This panel is the flap under a plush robot cat, on which it lies. It opens with a zip so that the cover comes off.

View from above, mm: x to the cat's left, y rearward from the neck's nod axis. The zip is 6 wide. Its centre line leaves the throat at (0, 9), swings in an S through (20.5, 29.5) to the left flank at (41, 50), rounds the rump at y = 98.5 and returns along the right flank, x = −41, to the front edge near x = −27. The front edge is sewn to the right neck panel at y = 8.

Above the flap, 5.5 mm up, the hard belly has a 6 mm power key at (−15.5, 79.5), which a fingertip must reach, and a speaker grille 23 across at (13, 81), which must be heard. A channel 24 wide in the foam above the flap leads the speaker's sound out through both flanks, above the table. The foam pad has this channel; the program draws only the flap. The cat weighs up to 450 g and slides about on tables. Make 30,000 a year.

The cat lies on this panel, so it is flat and needs no form: faux fur, 1.5 mm thick, cut from the back on a steel-rule die. One stroke cuts the outline and all the holes, so key and speaker always line up.

Once sewn, the flap ends at the inner edge of the zip, 3 mm inside its centre line, which makes it about 76 mm wide. A die of that size would leave no cloth for the seams, and 5 mm seams would then make the flap 10 mm too narrow. So the program draws the flap as it is cut, 5 mm larger along the zip and the front edge: about 86 mm wide. The front edge stays sewn, so the flap hangs on the cover and cannot get lost.

The belly round the key lies 5.5 mm above the flap. A 13 mm window lets a fingertip in, yet the pile round it hides the key. For the speaker one large opening would show the grille and let the edge fray, so there are six holes of 4 mm, 7 mm apart, under the grille. They leave 3 mm of cloth between them. On a table the holes are covered, and the sound leaves by the channel to the flanks; they help when the cat is picked up.

CAD program (CadQuery, mm):

```python
"""Belly fur, as it is cut."""

from math import cos, radians, sin
import cadquery as cq

FUR = 1.5  # backing and laid pile as one smooth layer
BODY = dict(centre=(50, 45), width=122, front=74, back=71, top=101, bottom=-3, round=(2.1, 3.9), plan=(2.5, 2.55), dip=-17)
SHOULDER_SEAM = 8
ZIP_W = 6
ALLOWANCE = 5  # cloth beyond every seam
KEY_WINDOW_D = 13
SOUND_HOLES, SOUND_HOLE_D = [(x, y) for x in (10, 17) for y in (72, 79, 86)], 4  # under the speaker
PORT_AT = (-18, 83.5)
KEY_AT = (-2.5, -4)


def round_rim(rim, v):
    """The point at the angle v on a rim: half width, then (reach, fullness) to either side."""
    reach, n = rim[2] if sin(v) > 0 else rim[1]
    r = (abs(cos(v)) ** n + abs(sin(v)) ** n) ** (-1 / n)
    return rim[0] * r * cos(v), reach * r * sin(v)


KEY_XY = (PORT_AT[0] - KEY_AT[0], PORT_AT[1] + KEY_AT[1])


def belly_rim(inset):
    """The rim of the belly's flat, inset from its seam."""
    z, n = BODY["centre"][1], BODY["round"][1]
    size = (1 - ((z - FUR) / (z - BODY["bottom"])) ** n) ** (1 / n)
    half, front, back = (reach * size - FUR - inset for reach in (BODY["width"] / 2, BODY["front"], BODY["back"]))
    return half, (front, BODY["plan"][0]), (back, BODY["plan"][1])


def cloth():
    """The flap without its holes. Its edge follows the zip: from the throat in an S to the left flank, round the rump and forward on the right."""
    past, y = ALLOWANCE - ZIP_W / 2, BODY["centre"][0]  # the cut runs this far outside the zip's centre line
    bend = belly_rim(ZIP_W / 2)[0] / 2
    points = [round_rim(belly_rim(ZIP_W / 2 - past), radians(a)) for a in range(0, 241, 12)]
    rim = [(px, py + y) for px, py in points]
    front = cq.Workplane("XY", origin=(0, SHOULDER_SEAM - ALLOWANCE, 0)).box(400, 200, 400, centered=(True, False, True))
    return (
        cq.Workplane("XY")
        .moveTo(past, 0)
        .lineTo(past, y - 2 * bend)
        .radiusArc((bend, y - bend - past), bend - past)
        .radiusArc((2 * bend + past, y), -bend - past)
        .spline(rim[1:], tangents=[(0, 1), (1, -0.8)], includeCurrent=True)
        .close()
        .extrude(FUR)
        .intersect(front)
    )


fur = (
    cloth()
    .pushPoints([KEY_XY])
    .circle(KEY_WINDOW_D / 2)
    .cutBlind(FUR)
    .pushPoints(SOUND_HOLES)
    .circle(SOUND_HOLE_D / 2)
    .cutBlind(FUR)
)

result = fur
```
